A toy crawler's track pod hangs on its driving hub by two brackets. This is the one next to the car. It also limits how far the pod rocks.

Datum: the hub's axis and the middle of the pod's frame plate; u along the car, v up, z toward the car, in mm.

- Hub journal 11.6 across, from z 10.3 to 14.5, turning inside. A shoulder 13 across ends at z 10.3.
- Frame plate, 3 thick, with 5.1 mm holes at u ±23.2, v −9.6. 2.3 × 8 mm screws pass through here into the far bracket.
- Axle end: a tube 14 across ends at z 14.8. It has two fins, fore and aft, each covering 60°, to radius 9.6, from z 15.0 to 18.3.
- The pod must stop at 15° each way, under 83 N mm.
- The car's weight, 6.5 N, may rest on one pod.
- Grit should not get easily to the hub.
- 400,000 a year.

Stopping the pod at 15° sets the inner face. The fins cover 30° either side of level, so the stop blocks begin at 45°, one above and one below. They stand from 7.4 mm radius, clear of the tube, out to a ring. A jammed track brings 83 N mm at about 8.5 mm, or 10 N, which the two blocks share. They are hollow, with walls of 1.2 to 2 mm, so they don't sink.

The ring round them, 10.2 mm in inner radius and 4 mm high, surrounds the fins and keeps most grit from the hub.

A plate 1.8 mm thick joins an 11.9 mm bearing to two square posts, 7.6 mm wide. The bearing is drawn inward to 3.7 mm of length for the weight. The posts reach down to the frame plate, and 5 mm spigots on them fix the position in its holes. The screw heads sit deep in the posts, on 2.9 mm of plastic: 1.5 mm of post and 1.4 mm of spigot.

ABS is stiff and true enough here, and a two-part mould without slides suits 400,000 a year.

The part in FreeCAD (millimetres):

```python
"""Inner bracket."""

import FreeCAD as App
import Part
from FreeCAD import Vector
from math import radians, tan

WALL = 1.5
DRAFT = 1
FINE = 0.6
PLAY = 0.2
CLEAR = 2.6
WELL = 4.9
BOSS = 5
ROCK = 15
SPROCKET_HUB = 11.6
SPROCKET_SHOULDER = 10.3
BRACKET_R, BRACKET_IN, BRACKET_OUT, POD_POST_W = 12, 12.5, 14.3, 7.6
POD_POSTS = [(-23.2, -9.6), (23.2, -9.6)]
SPINE_T = 3
AXLE_END_D = 14
FIN_HALF = 30


def outline(points, radius, z, inset=0):
    """A counter-clockwise polygon through (u, v) with rounded corners, moved inward by the inset."""
    corners = [Vector(u, v, z) for u, v in points]
    arcs = []
    for i, p in enumerate(corners):
        a = (p - corners[i - 1]).normalize()
        b = (corners[(i + 1) % len(corners)] - p).normalize()
        na, nb = Vector(a.y, -a.x, 0), Vector(b.y, -b.x, 0)  # outward normals
        r = radius if a.cross(b).z > 0 else -radius
        centre = p - (na + nb) * (r / (1 + na.dot(nb)))
        middle = (na + nb).normalize()
        arcs.append([centre + n * (r - inset) for n in (na, middle, nb)])
    edges = []
    for i, arc in enumerate(arcs):
        edges.append(Part.LineSegment(arcs[i - 1][2], arc[0]).toShape())
        edges.append(Part.Arc(*arc).toShape())
    return Part.Wire(edges)


def oblong(u0, u1, v0, v1):
    return [(u0, v0), (u1, v0), (u1, v1), (u0, v1)]


def both_sides(half):
    """The whole of an outline that is symmetric about its v axis."""
    return half + [(-u, v) for u, v in reversed(half)]


def slab(points, z0, z1, radius, draft=DRAFT):
    """Extrudes an outline from z0 to z1. It narrows on the way by the draft."""
    inset = abs(z1 - z0) * tan(radians(draft))
    return Part.makeLoft([outline(points, radius, z0), outline(points, radius, z1, inset)], True, True)


def frustum(r0, r1, z0, z1, at=(0, 0), arc=360):
    """A cone or cylinder about a vertical axis, r0 at z0 and r1 at z1."""
    base, way = Vector(at[0], at[1], z0), Vector(0, 0, 1 if z1 > z0 else -1)
    if r0 == r1:
        return Part.makeCylinder(r0, abs(z1 - z0), base, way, arc)
    return Part.makeCone(r0, r1, abs(z1 - z0), base, way, arc)


def turned(outer, inner, z0, z1, start=0, arc=360):
    """A ring, or a sector of one, between two pairs of radii at z0 and z1."""
    ring = frustum(*outer, z0, z1, arc=arc).cut(frustum(*inner, z0, z1, arc=arc))
    return ring.rotated(Vector(0, 0, 0), Vector(0, 0, 1), start)


def post(d, z0, z1, at=((0, 0),), draft=FINE, lead=0):
    """Round bosses or bores, d across at z0, that narrow toward z1 and may end in a lead-in."""
    tip = d / 2 - abs(z1 - z0) * tan(radians(draft))
    end = z1 - lead * (1 if z1 > z0 else -1)
    shapes = [frustum(d / 2, tip, z0, end, p) for p in at]
    if lead:
        shapes += [frustum(tip, tip - lead, end, z1, p) for p in at]
    return shapes


def bracket_body():
    """Ring, arms and posts of both pod brackets; z runs away from the spine."""
    (u, v), half = POD_POSTS[1], POD_POST_W / 2
    arms = slab(both_sides([(6, -7), (u - half - 0.5, v - half - 0.5), (u + half + 0.5, v - half - 0.5), (u + half + 0.5, v + half + 0.5), (u - half, v + half + 0.5), (8, 4)]), BRACKET_IN, BRACKET_OUT, radius=0.6)
    parts = post(2 * BRACKET_R, BRACKET_IN, BRACKET_OUT, draft=DRAFT)
    parts += post(SPROCKET_HUB + 2 * WALL, BRACKET_IN, SPROCKET_SHOULDER + 0.3, draft=2)
    for x, y in POD_POSTS:
        parts.append(slab(oblong(x - half, x + half, y - half, y + half), BRACKET_IN, SPINE_T / 2, radius=1, draft=FINE))
    parts += post(BOSS, SPINE_T / 2, 0.1, POD_POSTS, lead=0.3)
    body = arms.multiFuse(parts).removeSplitter()
    return body.cut(post(SPROCKET_HUB + PLAY + 0.1, SPROCKET_SHOULDER, BRACKET_OUT))


top, inner, stop = BRACKET_OUT + 4, AXLE_END_D / 2 + 0.4, FIN_HALF + ROCK

bracket = bracket_body()
added = [turned((BRACKET_R - 0.3, BRACKET_R - 0.4), (BRACKET_R - 1.8, BRACKET_R - 1.7), BRACKET_OUT, top)]
for turn in (0, 180):  # the axle's fins meet these blocks
    added.append(turned((BRACKET_R - 1.2, BRACKET_R - 1.2), (inner, inner + 0.05), BRACKET_OUT, top - 1, turn + stop, 180 - 2 * stop))
bracket = bracket.multiFuse(added).removeSplitter()

cuts = []
for turn in (0, 180):
    cuts.append(turned((BRACKET_R - 1.95, BRACKET_R - 1.9), (inner + 1.25, inner + 1.2), BRACKET_OUT + 0.2, top, turn + stop + 12, 180 - 2 * (stop + 12)))
cuts += post(WELL + 0.3, BRACKET_OUT, SPINE_T / 2 + WALL, POD_POSTS)
cuts += post(CLEAR, 0, SPINE_T / 2 + WALL, POD_POSTS, draft=0)

result = bracket.cut(cuts).removeSplitter()
Part.show(result)
```
